A servo reads its own angle with a potentiometer under the output shaft. This piece turns the potentiometer with the shaft.
1. Above: the shaft ends in a blade 2.0 mm thick and 5.4 mm wide, from 1.15 to 4.15 mm above the middle plane (the datum).
2. Below: the potentiometer's blade is 2.0 mm thick and 3 mm wide, from 0.55 to 4.05 mm below the datum, at right angles to the upper one.
3. The two axes may lie 0.2 mm apart. No side load may reach the potentiometer.
4. No lost motion: any play shows up as steering wander.
5. It turns 90° each way against the potentiometer's drag only, in a round bore at least 8.1 mm across.
6. It goes on by hand, from the end of each blade.
7. -10 to 60 °C, near grease. 20,000 a year are needed.

Two crossed blades with offset axes suit an Oldham coupling. The upper fork slides along one blade and the lower fork along the other, so torque passes and, of side load, only the forks' friction.

Play is taken out by springing. Each fork has two prongs, 0.9 mm thick and 3.2 mm long, whose lips stand 0.08 mm inside the blade's faces. They press with an estimated 6 N. Behind the lips the prongs clear the blade by 0.1 mm, so contact stays at the tips. The tips are bevelled to let the blades in.

The grip has a price. At a friction coefficient of 0.2, each fork resists sliding with 2 × 6 N × 0.2 = 2.4 N, and the two forks, at right angles, put up to 3.4 N of side load on the potentiometer. The brief allows none, so the part as drawn misses that need, and a weaker grip would only lessen the load. On dry blades, at a coefficient of 0.3, it is 3.6 N from each fork and 5.1 N in all. No cure lies within the brief: a fork without play must press on its blade, and whatever presses there resists sliding.

So the lead engineer must choose before the part is made. One way is to keep this coupling and choose a potentiometer whose shaft is rated for at least 6 N from the side. That guards the potentiometer but does not meet the need: whoever set the brief must also agree to this load in place of none. The other is to read the angle without contact, from a magnet on the output shaft. That puts no side load on the sensor, but it replaces the potentiometer that the brief names, and this piece with it.

Acetal slides well on metal and keeps its spring. Moulding forms both forks in one shot, with one side core for each gap because the gaps cross.

The disc between the forks is 7.2 mm across and 1.1 mm thick. In the 8.1 mm bore that leaves 0.45 mm all round, more than the offset needs.

The part in build123d (millimetres):

```python
"""Drive key. An Oldham coupling. The upper fork slides along X on the output gear's blade and the lower one along Y on the potentiometer's,
so torque passes and, of side load, only the forks' friction; the prongs spring on the blades with about 6 N, which takes out the play."""

import math
from build123d import *

DRAFT = 0.5
BLADE_T = 2
KEY_D, KEY_WEB, FORK_W, PRONG_T, PRONG_L, PRONG_LIP, PRONG_GRIP = 7.2, 1.1, 4, 0.9, 3.2, 0.4, 0.08


def lean(height, angle=DRAFT):
    return height * math.tan(math.radians(angle))


root_z, tip_z, outer, lip = KEY_WEB / 2, KEY_WEB / 2 + PRONG_L, FORK_W / 2, BLADE_T / 2 - PRONG_GRIP
inner = outer - PRONG_T
prong = [(inner, root_z), (outer, root_z), (outer - lean(PRONG_L), tip_z), (lip + PRONG_LIP, tip_z), (lip, tip_z - PRONG_LIP), (lip, tip_z - 2 * PRONG_LIP),
         (inner, tip_z - 4 * PRONG_LIP)]
with BuildPart() as key:
    Cylinder(KEY_D / 2, KEY_WEB)
    for plane, way in ((Plane.YZ, 1), (Plane.XZ, -1)):
        with BuildSketch(plane):
            Polygon(*[(u, way * z) for u, z in prong][::way], align=None)
            mirror(about=Plane.YZ)
        extrude(amount=FORK_W / 2, both=True)

result = key.part
```
